This piece is the floor and interior of a toy desert racer's body: two drivers, seats and dashboard. It also joins the body to the chassis.

Positions from the chassis's middle; heights from its cover's shoulder:
- Cover: four collars at (±13.3, ±20), bore 4.5, 1.3 high. 2 mm tapping screws come up through them, 5 mm past the shoulder. Between y ±17.6 the cover rises to 8.5.
- Cage sides: inner faces at y ±28.9, narrowing to the ends; 2 mm screws at x −14 and 4, height 9.5, seating at y ±26.4.
- Bonnet screws at x 32 and 48, spare tyre's at −48.4, all on the centreline from below; both pieces stand at height 14.5.
- Two roof posts, 1.7 thick, end at (−29.5, ±13.5), height 13.
- A lamp plug, 6 × 4.6, passes down at (−30, 9).
- Headroom ends at 34; length runs from x −62 to 63.
- The car, 380 g, gets lifted by its body.
- 100,000 a year.

Everything the eye sees is on top and everything that fastens is below or at the sides, so I draw the piece upward in one ABS moulding. A 1.5 mm deck at height 13 carries drivers, seats, dashboard and engine-bay wall. The helmets reach 33.3, under the 34 limit. Helmets, torsos and dashboard are cored from below, as solid lumps of that size would sink and cool slowly.

Four legs go down to the cover, 4.2 mm across at the tip for the 4.5 mm collars. Lifting the car puts about 0.9 N on each. Four short rests at (±29, ±4) stop 0.2 mm above the cover, so a push on the deck's ends lands there before it bends far.

Blocks at the sides hold the cage's screws; their pilots need two slides. The deck has plain holes for the bonnet, tyre and roof posts, and a 6.6 × 5.2 mm way for the lamp plug.

The part in build123d (millimetres):

```python
"""Cockpit. x forward, y left, z up from the ground; the cover's shoulder, from which the brief counts heights, is at z 62.5."""

import functools
import math
from build123d import *

DRAFT = 1
WALL = 1.5
PILOT = 1.6
CLEAR = 2.3
BOSS = 4.2
SHOULDER_Z = 62.5
HUMP_Z = 71
BODY_SCREW = (13.3, 20)
LAMP_WIRE_AT = (-30, 9)
PLUG_WAY = (6.6, 5.2)
DECK_RESTS = (29, 4)
KNOT = {
    "roof rear": (-29.5, 21.7, 97.5), "roof front": (2.6, 21.7, 97.5),
    "A": (22.5, 29.2, 81), "B": (9, 30.3, 78.8), "C": (-26.5, 30.3, 78), "tip": (45, 24.7, 84.5),
    "wing": (54.5, 18.6, 82.6), "nose": (65, 10, 79.3), "nose top": (67.4, 7.4, 84.2), "nose foot": (64.6, 10, 74.2),
    "rail": (35.2, 26.7, 72.6), "rail bend": (46.5, 21.6, 73), "rail strut": (55.5, 15, 73.4),
    "sill front": (24, 29, 60.6), "sill": (9, 30.3, 58.6), "sill rear": (-16.5, 30.3, 58.2), "waist": (-21, 30.3, 67),
    "hip": (-38.3, 26.7, 77), "hip low": (-34, 27.8, 67.4), "stay": (-53.5, 20.4, 76), "tail": (-63.8, 14, 75.3),
    "tail low": (-58.5, 17.4, 73.4), "tail foot": (-66, 13.6, 67.7),
}
CAGE_SCREWS, CAGE_SCREW_Z, CAGE_SEAT_Y = (-14, 4), 72, 26.4
DECK_Z, DASH_Z, DRIVER_AT, HELMET_D, HELMET_Z = 75.5, 82.3, (-19.5, 14.5), 9.4, 95.8
SPARE_X = -48.4
BONNET_SCREWS = (32, 48)


def area(points):
    return sum(a[0] * b[1] - b[0] * a[1] for a, b in zip(points, points[1:] + points[:1])) / 2


def outline(points, r=0, plane=Plane.XY):
    """A flat face with rounded corners."""
    face = Face(Wire.make_polygon([(*p, 0) for p in (points if area(points) > 0 else points[::-1])]))
    return plane * (face.fillet_2d(r, face.vertices()) if r else face)


def rect(x0, x1, y0, y1):
    return [(x0, y0), (x1, y0), (x1, y1), (x0, y1)]


def both_sides(half):
    return [*half, *((x, -y) for x, y in reversed(half) if y)]


def inset(points, by):
    """The outline, moved inward."""
    turn = math.copysign(1, area(points))
    moved = []
    for a, b, c in zip(points[-1:] + points, points, points[1:] + points[:1]):
        u, v = (Vector(*b) - Vector(*a)).normalized(), (Vector(*c) - Vector(*b)).normalized()
        k = turn * by / (1 + u.dot(v))
        moved.append((b[0] - (u.Y + v.Y) * k, b[1] + (u.X + v.X) * k))
    return moved


def block(points, z0, z1, r=0, draft=DRAFT, shift=0):
    """A pad or pocket with its outline at z0, narrowing toward z1, where it may be shifted along x."""
    lean = abs(z1 - z0) * math.tan(math.radians(draft))
    low, high = [(*p, z0) for p in points], [(x + shift, y, z1) for x, y in inset(points, lean)]
    sides = [[low[k - 1], low[k], high[k], high[k - 1]] for k in range(len(points))]
    pad = Solid(Shell([Face(Wire.make_polygon(p)) for p in [low, high, *sides]])).fix()
    return pad.fillet(r, [e for e in pad.edges() if abs(e.center().Z - (z0 + z1) / 2) < 0.001]) if r else pad


def box(x0, x1, y0, y1, z0, z1):
    return Solid.make_box(abs(x1 - x0), abs(y1 - y0), abs(z1 - z0), Plane((min(x0, x1), min(y0, y1), min(z0, z1))))


def rod(a, b, d, end_d=None):
    way = Vector(b) - Vector(a)
    plane = Plane(a, z_dir=way)
    return Solid.make_cone(d / 2, end_d / 2, way.length, plane) if end_d else Solid.make_cylinder(d / 2, way.length, plane)


def post(x, y, z0, z1, d, draft=DRAFT):
    """A boss or cored hole of diameter d at z0, narrowing toward z1."""
    return rod((x, y, z0), (x, y, z1), d, d - 2 * abs(z1 - z0) * math.tan(math.radians(draft)) if draft else None)


def hole(x, y, z0, z1, d):
    return rod((x, y, z0), (x, y, z1), d)


def pilot(mouth, end):
    """A cored hole for a tapping screw."""
    return rod(mouth, end, PILOT + 0.08, PILOT + 0.08 - (Vector(end) - Vector(mouth)).length / 45)


def centred(x, y, length, width):
    return rect(x - length / 2, x + length / 2, y - width / 2, y + width / 2)


def corners(x, y):
    return [(i * x, j * y) for i in (1, -1) for j in (1, -1)]


REAR_POST_Y = 13.5


def mound(y, rows):
    """A smooth heap through oval sections (z, x, half length, half width)."""
    return Solid.make_loft([Wire(Edge.make_ellipse(a, b, Plane((x, y, z)))) for z, x, a, b in rows])


def dome(x, y, z0, top, d):
    """An upright round form with a domed top."""
    r = d / 2
    side = r + (top - r - z0) * math.tan(math.radians(3))
    edges = [Edge.make_line((0, 0, top), (0, 0, z0)), Edge.make_line((0, 0, z0), (side, 0, z0)), Edge.make_line((side, 0, z0), (r, 0, top - r)),
             Edge.make_three_point_arc((r, 0, top - r), (0.8 * r, 0, top - 0.4 * r), (0, 0, top))]
    return Pos(x, y) * Solid.revolve(Face(Wire(edges)), 360, Axis.Z)


def ridge(a, b, width):
    """A round-topped wall that stands on the cockpit's floor under the line from a to b."""
    a, b = Vector(a), Vector(b)
    way = Vector(b.X - a.X, b.Y - a.Y).normalized()
    side, r, floor = Vector(-way.Y, way.X), width / 2, DECK_Z + 0.7
    arch = lambda p: Wire([Edge.make_three_point_arc(p - side * r, p + Vector(0, 0, 0.95 * r), p + side * r),
                           *Wire.make_polygon([p + side * r, Vector(p.X, p.Y, floor) + side * (r + 0.2),
                                               Vector(p.X, p.Y, floor) - side * (r + 0.2), p - side * r], close=False).edges()])
    return Solid.make_loft([arch(a), arch(b)], ruled=True)


DECK_PLAN = both_sides([(60.5, 8), (54, 14), (45, 21.3), (35, 24.4), (23, 27.2), (9, 28.3), (-26, 28.3), (-38, 24.6), (-53, 18), (-61.5, 11.5)])
DASH_PLAN = both_sides([(24.6, 24.8), (9.6, 25.8), (11, 9), (13, 0)])
ENGINE_PLAN = both_sides([(60, 7.6), (53.6, 13.6), (44.6, 19.6), (27.4, 22)])
CRATE_PLAN = rect(-33, -26.4, 15.6, 22.4)


def cockpit_hollows():
    """What is cored out from below."""
    x, y = DRIVER_AT
    low = DECK_Z - 0.1
    rooms = [block(inset(DASH_PLAN, WALL + 0.4), low, DASH_Z - WALL, draft=6)]
    for j in (1, -1):
        rooms += [dome(x, j * y, low, HELMET_Z - WALL, HELMET_D - 2 * WALL),
                  mound(j * y, [(low, x + 1.6, 6.4, 5.6), (80.5, x + 0.8, 5, 5.3), (84, x + 0.2, 2.4, 3)]),
                  block(inset([(u, j * v) for u, v in CRATE_PLAN], 1.4), low, 84, draft=2)]
    return rooms


def cage_pilots(side, to=CAGE_SEAT_Y + 1):
    return [pilot((x, side * (CAGE_SEAT_Y + 0.1), CAGE_SCREW_Z),
                  (x, side * (CAGE_SEAT_Y - 5.3), CAGE_SCREW_Z)) + rod((x, side * (CAGE_SEAT_Y + 0.1), CAGE_SCREW_Z), (x, side * to, CAGE_SCREW_Z), CLEAR)
            for x in CAGE_SCREWS]


@functools.cache
def make_cockpit():
    x, y = DRIVER_AT
    floor, sunk = DECK_Z + WALL, DECK_Z + 0.6
    with BuildPart() as cockpit:
        add(block(DECK_PLAN, DECK_Z, floor))
        add(block(DASH_PLAN, sunk, DASH_Z, draft=6))
        add(block(rect(15, 21, -6.5, 6.5), DASH_Z - 0.2, DASH_Z + 0.5, 1.5, 20))
        # Wall of the engine bay; its front is the car's black nose
        add(block(ENGINE_PLAN, sunk, 82.4, draft=8) - block(inset(ENGINE_PLAN, 2.4), 83, sunk, draft=2))
        # Two drivers in bucket seats, with visors, collars, belts and ribbed sleeves, each with a crate behind
        for j in (1, -1):
            add(mound(j * y, [(sunk, x + 1.6, 8, 7.4), (81, x + 0.8, 6.6, 7.1), (84.4, x + 0.2, 5.3, 6.5), (86.2, x, 3.6, 3.8)]))
            add(dome(x, j * y, sunk + 0.1, HELMET_Z, HELMET_D))
            add(dome(x + 2.2, j * y, 83, HELMET_Z - 2.4, 6.6))
            add(post(x + 0.3, j * y, 82, 86.9, HELMET_D + 2.2, 3))
            add([block(centred(x + 5.4, j * y + k * 2.2, 3.6, 1.2), sunk + 0.1, 84.4, draft=2) for k in (1, -1)])
            for k in (1, -1):
                shoulder, wrist = Vector(x + 0.5, j * y + k * 5.2, 83), Vector(x + 11.5, j * y + k * 7.4, floor - 0.4)
                add(ridge(shoulder, wrist, 3.8))
                add([ridge(shoulder + (wrist - shoulder) * t, shoulder + (wrist - shoulder) * (t + 0.07), 4.3) for t in (0.25, 0.39, 0.53, 0.67)])
            add([dome(x + 11.8, j * y + k * 7.4, sunk + 0.2, floor + 2.6, 4.3) for k in (1, -1)])
            add([dome(x + 0.4, j * y + k * 5.1, sunk + 0.3, 85.6, 4.3) for k in (1, -1)])
            seat = [(j * y - 7.6, sunk), (j * y - 6.8, 86.5), (j * y - 4.4, 88), (j * y - 3.6, 92.5), (j * y + 3.6, 92.5),
                    (j * y + 4.4, 88), (j * y + 6.8, 86.5), (j * y + 7.6, sunk)]
            add(Solid.extrude(outline(seat, plane=Plane.YZ.offset(x - 8)), (6, 0, 0)) & block(rect(x - 6.6, x - 3.8, -30, 30), sunk - 1, 95, draft=2))
            add(block([(u, j * v) for u, v in CRATE_PLAN], sunk, 85.4, 1, 2))
        # Steering wheel, its column and the tunnel with the gear lever
        add(Solid.extrude(Face(Wire(Edge.make_circle(5.4, Plane((3, y, 80.4), z_dir=(1, 0, 0))))), (3, 0, 0)) + box(3, 6, y - 5.4, y + 5.4, sunk,
                                                                                                                    80.4) & block(rect(3.2, 5.6, y - 5.4, y + 5.4), sunk, 90, draft=2))
        add(ridge((4.6, y, 80), (12.4, y, 80), 3.6))
        add([ridge((-12, 0, floor + 0.2), (14, 0, floor + 1.6), 3.6), dome(-3, 0, sunk + 0.2, 84, 2)])
        # Legs, rests, bosses and holes
        legs = [post(u, v, DASH_Z, SHOULDER_Z, BOSS + 0.45, 0.6) for u, v in corners(*BODY_SCREW)]
        add([room - legs for room in cockpit_hollows()], mode=Mode.SUBTRACT)
        add([leg.split(Plane.XY.offset(DECK_Z + 0.3), Keep.BOTTOM) for leg in legs])
        add([pilot((u, v, SHOULDER_Z), (u, v, SHOULDER_Z + (12 if u > 0 else 7.5))) for u, v in corners(*BODY_SCREW)], mode=Mode.SUBTRACT)
        add([post(u, v, sunk, HUMP_Z + 0.2, 2.6) for u, v in corners(*DECK_RESTS)])
        add([block(rect(u - 2.1, u + 2.1, j * (CAGE_SEAT_Y - 5.2), j * (CAGE_SEAT_Y + 0.06)), DECK_Z + 0.1, CAGE_SCREW_Z - 2.2, draft=0.9)
             for u in CAGE_SCREWS for j in (1, -1)])
        add([*cage_pilots(1), *cage_pilots(-1)], mode=Mode.SUBTRACT)
        add([hole(u, 0, DECK_Z, floor, CLEAR) for u in (*BONNET_SCREWS, SPARE_X)], mode=Mode.SUBTRACT)
        add([block(centred(*LAMP_WIRE_AT, *PLUG_WAY), DECK_Z - 0.1, floor + 0.1, 0.6), *(hole(KNOT["roof rear"][0], j * REAR_POST_Y, DECK_Z, floor, 1.8) for j in (1, -1))], mode=Mode.SUBTRACT)
    return cockpit.part


result = make_cockpit()
```
